Seven of these turn oil pressure into shaft torque in a bent-axis motor, so we need 21,000 a year. They also carry the cylinder block round with the shaft, by leaning on their bore walls in turn.

- **Shaft disc:** a 29 mm ball socket, closed by a retainer whose opening is 26.7 mm. The piston is put through that opening, far end first. It then leans up to 28° from the disc's axis.
- **Cylinder block:** a 26 mm bore, at full size from 46 to 100 mm behind the pivot, where it ends in a floor. The ball centre moves 21.5 mm either side of the pivot along the block. The piston leans up to 2° in the bore.
- **Two sealing rings:** 1.4 mm wide with a 0.75 mm wall, sprung on after the piston is through the retainer.

Pressure reaches 400 bar, which is 531 mm² x 40 MPa = 21.2 kN. The motor runs at 2,500 rpm at full stroke. The ball must be fed with oil.

A ball at one end and rings at the other let the piston follow both the disc and the tilted block without a separate rod. It is turned from 31CrMoV9 bar, nitrided for the sliding ball and shank, and ground.

Between them the shank tapers by 2.1°, slightly more than the 2° lean, so its side can lie against the bore wall and push the block round. The head is 25.8 mm, which passes the 26.7 mm retainer opening.

The rings sit 70.6 and 73.4 mm from the ball centre. At the outer end of the stroke they are still over 2 mm inside the full bore. The crown, at 76.5 mm, stops just over 1.5 mm short of the floor at the other end, lean included.

The neck is 15 mm, slim enough to lean 28° in the retainer. With the 4 mm oil hole through it, 164 mm² remains, and 21.2 kN gives 129 MPa. That hole takes pressure oil from the crown to the ball.

CAD program (OpenSCAD, mm):

```openscad
// Piston.

$fn = 96;

BORE = 26;
PLAY = 0.04;
BALL = 29;
NECK = 15;
OIL_HOLE = 4;
PISTON_LENGTH = 72;
CROWN = 4.5;
TAPER_START = 23;
TAPER = 2.1;
RING_WALL = 0.75;
RING_GROOVE = 1.5;
RING_PLACES = [PISTON_LENGTH - 1.4, PISTON_LENGTH + 1.4];
eps = 0.01;

function leg(hypotenuse, other) = sqrt(pow(hypotenuse, 2) - pow(other, 2));

// Points after a, up to b, on the short arc of radius r; counterclockwise if r > 0.
function arc(a, b, r) =
    let (
        d = b - a,
        l = norm(d),
        c = (a + b) / 2 + sign(r) * leg(r, l / 2) * [-d.y, d.x] / l,
        start = atan2(a.y - c.y, a.x - c.x),
        sweep = 2 * asin(l / 2 / r),
        n = ceil(abs(sweep) / 360 * $fn)
    )
    [for (i = [1:n]) i == n ? b : c + abs(r) * [cos(start + sweep * i / n), sin(start + sweep * i / n)]];

// A face to revolve about z, through [r, z]; a third value is the radius of the arc that leads there.
module half_section(points) {
    polygon([
        for (i = [0:len(points) - 1])
            let (b = points[i], end = [b[0], b[1]])
            each len(b) > 2 ? arc([points[i - 1][0], points[i - 1][1]], end, b[2]) : [end]
    ]);
}

BALL_R = (BALL - PLAY) / 2;
HEAD_R = (BORE - 0.2) / 2;
BALL_HEAD = [
    [3, -leg(BALL_R, 3)],
    [BALL_R, 0, BALL_R],
    [NECK / 2 + 2, leg(BALL_R, NECK / 2 + 2), BALL_R],
    [NECK / 2, 15, -5],
    [NECK / 2, 16]
];
PISTON_PROFILE = [
    each BALL_HEAD,
    [BORE / 2 - 0.05 - (PISTON_LENGTH - TAPER_START) * tan(TAPER), TAPER_START],
    [HEAD_R, RING_PLACES[0]],
    [HEAD_R, RING_PLACES[1]],
    [HEAD_R - 0.15, PISTON_LENGTH + CROWN - 0.5],
    [HEAD_R - 0.65, PISTON_LENGTH + CROWN]
];
RING_ROOT = BORE / 2 - RING_WALL - 0.1;

module make_ring(bore, od, height) {
    difference() {
        cylinder(d = od, h = height);
        translate([0, 0, -eps]) cylinder(d = bore, h = height + 2 * eps);
    }
}

module piston() {
    difference() {
        rotate_extrude()
            half_section([[0, BALL_HEAD[0][1]], each PISTON_PROFILE, [0, PISTON_LENGTH + CROWN]]);
        for (z = RING_PLACES)
            translate([0, 0, z - RING_GROOVE / 2])
                make_ring(2 * RING_ROOT, BALL, RING_GROOVE);
        translate([0, 0, -BALL_R])
            cylinder(d = OIL_HOLE, h = BALL_R + PISTON_LENGTH + CROWN + 1);
    }
}

piston();
```
